The fin stands on the fuselage's upper deck, and its foot needs a part that joins the fin's two skins to that deck. Thirty a year.

Measure forward from the tail face, along the deck, which climbs at 4.7 degrees and falls 3 degrees to each side of a centre seam. The fuselage halves meet in that seam. Inside the skins the fin is 20 mm wide at 70 mm, 67 mm wide at 345 mm, a little wider beyond, and closes at about 578 mm. The rudder's post ends at 69 mm.

A 20 mm tube that carries the fin's bending passes at 256 mm, upright, not square to the deck. A cable plug must pass at 206 mm through 24 mm. Side load on the fin reaches about 140 N.

A flat plate lying on the deck does two jobs: it gives both fin skins an edge to be glued to, and it laps the fuselage's centre seam over a length of some 500 mm, broken by its holes. I laser-cut it from 3 mm birch plywood and varnish only its top: the underside and the edges stay bare for the glue. Because the deck falls away from the seam, the glue bed thickens to about 2 mm at the sides.

The 140 N is spread over that whole length and the tube takes the bending, so the plate can be opened up. Four holes of 36, 42, 42 and 34 mm run forward of the tube, with at least 12 mm of wood between them. They lie on the seam and leave 154 mm of it unlapped; there the seam has only its own glue, and the wood between the holes ties the halves together.

The tube's hole is 20.8 mm, since the tube crosses the plate at 4.7 degrees. The plug has its 24 mm hole. The aft end stops just ahead of the rudder's post, so the two don't fight for position.

The model, in OpenSCAD:

```openscad
// Fin root rib. It lies on the sloping deck, and laps its seam.

$fn = 96;
CURVE_STEPS = 200;
eps = 0.01;

FIN_WALL = 0.6;
SEAM = 0.09;  // half of the bond line between two half skins
BOND = 0.1;  // glue line between a frame and a skin
THIN_PLY = 3;
// [x, height of the deck]
DECK = [
    [0, 27 - 25],
    [300, 27],
    [600, 51],
    [1100, 92],
    [1400, 117],
    [1640, 134],
    [1800, 132],
    [2090, 102],
    [2320, 61],
    [2400, 32],
    [2490, -12],
    [2590, -64],
    [2690, -126],
    [2728, -158],
    [2743, -186],
];
DECK_SLOPE = 4.7;
REAR_SPAR_X = 13;
// [height, x of the leading edge]
FIN = [[-10, 628], [46, 581], [121, 515], [205, 459], [331, 410], [487, 360], [628, 313], [715, 274], [771, 224], [800, 180]];
FIN_EDGE = 1.8;
FIN_WEDGE = 0.085;
FIN_FLAT = 0.6;
FIN_FLARE = 5;  // the root fillet
FIN_FLARE_H = 7;  // the height over which it fades
RUDDER_CHORD = 53;
RUDDER_POST_X = RUDDER_CHORD + REAR_SPAR_X;
FIN_POST_X = 255;
FIN_POST_D = 20;
FIN_LEAD_X = 205;
FIN_PLUG_HOLE = 24;

FIN_ROOT_TOP = 53;  // at the leading edge

// [x, diameter]
holes = [
    for (h = [[FIN_POST_X, FIN_POST_D + 0.8], [FIN_LEAD_X, FIN_PLUG_HOLE], [310, 36], [362, 42], [416, 42], [468, 34]])
        [(h[0] - 0.1) / cos(DECK_SLOPE), h[1]]
];

function rate(rows, i) = (rows[i + 1][1] - rows[i][1]) / (rows[i + 1][0] - rows[i][0]);

function slope(rows, i) =
    i == 0 ? rate(rows, 0) :
    i == len(rows) - 1 ? rate(rows, i - 1) :
    let (p = rate(rows, i - 1), q = rate(rows, i))
    p * q > 0 ? 2 * p * q / (p + q) : 0;

// The value at x, on a curve that passes through the given rows and never overshoots them.
function between(rows, x) =
    let (
        k = max([0, for (i = [0 : len(rows) - 2]) if (rows[i][0] <= x) i]),
        h = rows[k + 1][0] - rows[k][0],
        t = (x - rows[k][0]) / h
    )
    (1 + 2 * t) * pow(1 - t, 2) * rows[k][1]
    + t * pow(1 - t, 2) * h * slope(rows, k)
    + t * t * (3 - 2 * t) * rows[k + 1][1]
    + t * t * (t - 1) * h * slope(rows, k + 1);

function bezier(p, t) =
    pow(1 - t, 3) * p[0] + 3 * t * pow(1 - t, 2) * p[1] + 3 * t * t * (1 - t) * p[2] + pow(t, 3) * p[3];

function fin_half(x) = FIN_EDGE + FIN_WEDGE * x;

// One side of the section whose leading edge is at z: a flat, then a curve to that edge.
function fin_edges(z, wall, start) =
    let (
        nose = between(FIN, z),
        sweep = between(FIN, z + 0.5) - between(FIN, z - 0.5),
        flare = FIN_FLARE * exp((between(DECK, nose) - z) / FIN_FLARE_H),
        inset = wall * norm([1, flare / FIN_FLARE_H]) - flare,
        x = FIN_FLAT * nose,
        tip = nose - inset * norm([1, sweep]),
        half = fin_half(x) - inset,
        run = (tip - x) / 2,
        corners = [[x, half], [x + run, half + FIN_WEDGE * run], [tip - 0.04 * half, 0.75 * half], [tip, SEAM]]
    )
    [
        [start, fin_half(start) - inset],
        for (i = [0 : CURVE_STEPS]) bezier(corners, i / CURVE_STEPS)
    ];

module fin_outline(top, start) {
    edge = fin_edges(top, FIN_WALL + BOND, start);
    polygon([
        each edge,
        for (i = [len(edge) - 1 : -1 : 0]) [edge[i][0], -edge[i][1]]
    ]);
}

module fin_rib(top, holes, start) {
    difference() {
        linear_extrude(THIN_PLY)
            fin_outline(top, start);
        for (h = holes)
            translate([h[0], 0, -eps])
                cylinder(d = h[1], h = THIN_PLY + 2 * eps);
    }
}

fin_rib(FIN_ROOT_TOP, holes, RUDDER_POST_X + THIN_PLY + 0.6);
```
